- Removable lower half of a terminal box for a temperature sensor. It closes the bottom and two opposite sides, and holds the outgoing socket.
- Origin: the middle of the box's lower left edge; x to the right, y to the back, z up.
- Hood, already fixed in place: covers the top and the sides at front and back, from x = 0 to 45 mm. Inside faces at y ±33.8 and z = 61.8 mm.
- Hood's 3.4 mm screw holes: one in the top at (9, 10); two each in front and back, at x = 35, z = 11 and 33 mm.
- A feedthrough hangs from the top at (30, 0), 16.5 mm wide, down to z = 49 mm.
- Socket: M12 thread, 15 mm collar, plugged in from below.
- The tray goes on from below, past the wired feedthrough.
- Signal voltage only; indoor air. 300 a year.

Two folded sheets make a box without welding. It is closed but for slits, 2.4 mm above the right wall and 1.2 mm along the hood's sides, which do no harm at signal voltage in indoor air. This one is a U of 1.2 mm 304: a 45 mm wide floor and two upright walls, 65.2 mm long, so it slides between the hood's sides.

Three tabs, each 15 mm deep, lie against the hood from inside and take its screws. The left wall's tab turns in under the top. The right wall has one at front and back, 34 mm long, which covers both screw heights. The top tab ends at x = 15 mm and so passes the feedthrough, which starts at about 22 mm.

The pilot holes are 2.3 mm, for 2.9 mm tapping screws that cut their own thread in the sheet. They lie 9 and 10 mm in from the walls, clear of the bends. The screws must be of case-hardened steel, zinc-plated: screws of 304 are no harder than the sheet and would seize or strip. Slots beside the front and back tabs let them fold without tearing.

The socket's 12.2 mm hole is at (20, -20), to one side of the feedthrough, which leaves room for the wires.

The part in build123d (millimetres):

```python
"""Box tray."""

from build123d import *

BOX_W = 45
BOX_L = 70
BOX_H = 63
BOX_T = 1.2
BOX_TAB = 15
BOX_SCREW_X, BOX_SCREW_Z, BOX_TOP_SCREW = 35, (11, 33), (9, 10)
SOCKET_AT = (20, -20)
SOCKET_HOLE = 12.2
BOX_PILOT = 2.3
TRAY_L, TRAY_H, SIDE_TAB_Z, SIDE_TAB_L = BOX_L - 4 * BOX_T, BOX_H - 3 * BOX_T, 23, 34
UP = (Align.CENTER, Align.CENTER, Align.MIN)


def boss(d, low, high, mode=Mode.ADD):
    with Locations((0, 0, low)):
        Cylinder(d / 2, high - low, align=UP, mode=mode)


def bore(d, low, high):
    boss(d, low, high, Mode.SUBTRACT)


def make_channel(width, height, length):
    """Sheet bent to a U that stands on z = 0, its legs at +-x."""
    with BuildPart() as channel:
        with BuildSketch(Plane.XZ):
            with Locations((0, height)):
                RectangleRounded(width, 2 * height, 2 * BOX_T)
                RectangleRounded(width - 2 * BOX_T, 2 * (height - BOX_T), BOX_T, mode=Mode.SUBTRACT)
                Rectangle(width, height, align=(Align.CENTER, Align.MIN), mode=Mode.SUBTRACT)
        extrude(amount=length / 2, both=True)
    return channel.part


def make_tab(length):
    """Bend and flange of a wall whose outside is x = 0; the flange's outside is z = 0."""
    with BuildPart() as tab:
        with Locations(Location((BOX_TAB, 0, 0), (180, 0, 0))):
            add(make_channel(2 * BOX_TAB, 3 * BOX_T, length))
        split(bisect_by=Plane.YZ.offset(BOX_TAB), keep=Keep.BOTTOM)
    return tab.part


BOX_SCREWS = [Pos(*BOX_TOP_SCREW, BOX_H)] + [Location((BOX_SCREW_X, s * BOX_L / 2, z), (-90 * s, 0, 0)) for s in (-1, 1) for z in BOX_SCREW_Z]

with BuildPart() as tray:
    with Locations((BOX_W / 2, 0, 0)):
        add(make_channel(BOX_W, TRAY_H, TRAY_L))
    with Locations((0, 0, BOX_H - BOX_T)):
        add(make_tab(TRAY_L))
    for s in (-1, 1):
        with Locations(Plane((BOX_W, s * (BOX_L / 2 - BOX_T), SIDE_TAB_Z), (-1, 0, 0), (0, s, 0))):
            Box(4 * BOX_T, SIDE_TAB_L + 2 * BOX_T, 6 * BOX_T, mode=Mode.SUBTRACT)  # leaves the bend reliefs
            add(make_tab(SIDE_TAB_L))
    with Locations(*BOX_SCREWS):
        bore(BOX_PILOT, -2 * BOX_T, 0)
    with Locations(SOCKET_AT):
        bore(SOCKET_HOLE, 0, BOX_T)

result = tray.part
```
